Four posts hold a robot's thin steel cover above its hull, 400 a year in all. With the hull lid's top face as zero, the cover's underside is at 157.5 mm; the sheet is 1.5 mm thick, has a 6.6 mm hole over each post and is fixed from above. The lid is 2 mm thick with a 9 mm hole, on a 2 mm steel spacer ring of 14 mm outside diameter, and below that lies an 8 mm rim with an M8 thread. Each post also has to clamp the lid onto its spacer, and a mechanic must be able to take one out by hand tool to slide a hatch past. The load is the cover's weight and a hand leaning on it; the space is damp.

The post is a long spacer that a spanner can grip anywhere, so it starts as 17 mm hexagon bar. No flats need milling, and the mechanic can reach it at whatever height is free.

The body is 157.5 mm long. Its lower end spreads over the 9 mm hole and presses the lid onto the 14 mm spacer, so the post does a lid screw's work too. An M8 stud, 14 mm long, passes lid and spacer and fills the rim's 8 mm thread. Its first 3 mm are relieved, so that the shoulder seats fully.

The top has an M6 thread 14 mm deep for the cover's screw. The load is slight, so mild steel is ample; zinc plating deals with the damp. The bar is sawn, then turned and threaded at each end.

The part in build123d (millimetres):

```python
"""Cover post."""

import math
from build123d import *

PITCH = {3: 0.5, 4: 0.7, 5: 0.8, 6: 1.0, 8: 1.25, 10: 1.5, 12: 1.75, 16: 2.0}  # ISO metric coarse
CORE = {3: 2.5, 4: 3.3, 5: 4.2, 6: 5.0, 8: 6.8, 10: 8.5, 12: 10.2, 16: 14.0}  # tap drills
RIM_Z = 412
RIM_T = 8
FOAM_SET = 2
LID_T = 2
LID_Z = RIM_Z + RIM_T + FOAM_SET
LID_TOP = LID_Z + LID_T
COVER_T, DECK_TOP = 1.5, 583
DECK_Z = DECK_TOP - COVER_T
DOWN = (Align.CENTER, Align.CENTER, Align.MAX)


def outline(points, plane=Plane.XY, corner=fillet):
    """A closed sketch; a third number rounds (or bevels) that corner."""
    area = sum(a[0] * b[1] - a[1] * b[0] for a, b in zip(points, [*points[1:], points[0]]))
    with BuildSketch(plane) as sketch:
        Polygon(*[p[:2] for p in points][:: 1 if area > 0 else -1], align=None)
        for p in points:
            if len(p) > 2 and p[2]:
                corner(sketch.vertices().sort_by_distance((p[0], p[1], 0))[0], p[2])
    return sketch.sketch


def half(points):
    """Half section (radius, height, chamfer) of a round piece."""
    return outline(points, Plane.XZ, chamfer)


def holes(plane, points, d, depth):
    """Holes that go into the plane, against its normal."""
    with Locations(*[Location(plane) * Pos(*p) for p in points]):
        Cylinder(d / 2, depth, align=DOWN, mode=Mode.SUBTRACT)


def tapped(plane, points, size, depth):
    """Blind threads, drilled two and a half pitches deeper."""
    holes(plane, points, size, depth)
    holes(plane, points, CORE[size], depth + 2.5 * PITCH[size])


def top(z):
    return Plane.XY.offset(z)


def hexagon(across, z, turned=0):
    with BuildSketch(top(z)) as sketch:
        RegularPolygon(across / 2, 6, major_radius=False, rotation=turned)
    return sketch.sketch


def stud_end(size, shoulder, end):
    """Corners of a threaded end that starts at a shoulder, with its relief and lead-in."""
    way, root = math.copysign(1, end - shoulder), size / 2 - 0.75 * PITCH[size]
    return [(root, shoulder), (root, shoulder + way * 3), (size / 2, shoulder + way * 3), (size / 2, end, 0.75 * PITCH[size]), (0, end)]


POST_L, POST_AF, POST_STUD, POST_THREAD = DECK_Z - LID_TOP, 17, 14, 14
length = POST_L

with BuildPart() as part:
    extrude(hexagon(POST_AF, 0), length)
    revolve(half([(0, 0), *stud_end(8, 0, -POST_STUD)]))
    tapped(top(length), [(0, 0)], 6, POST_THREAD)

result = part.part
```
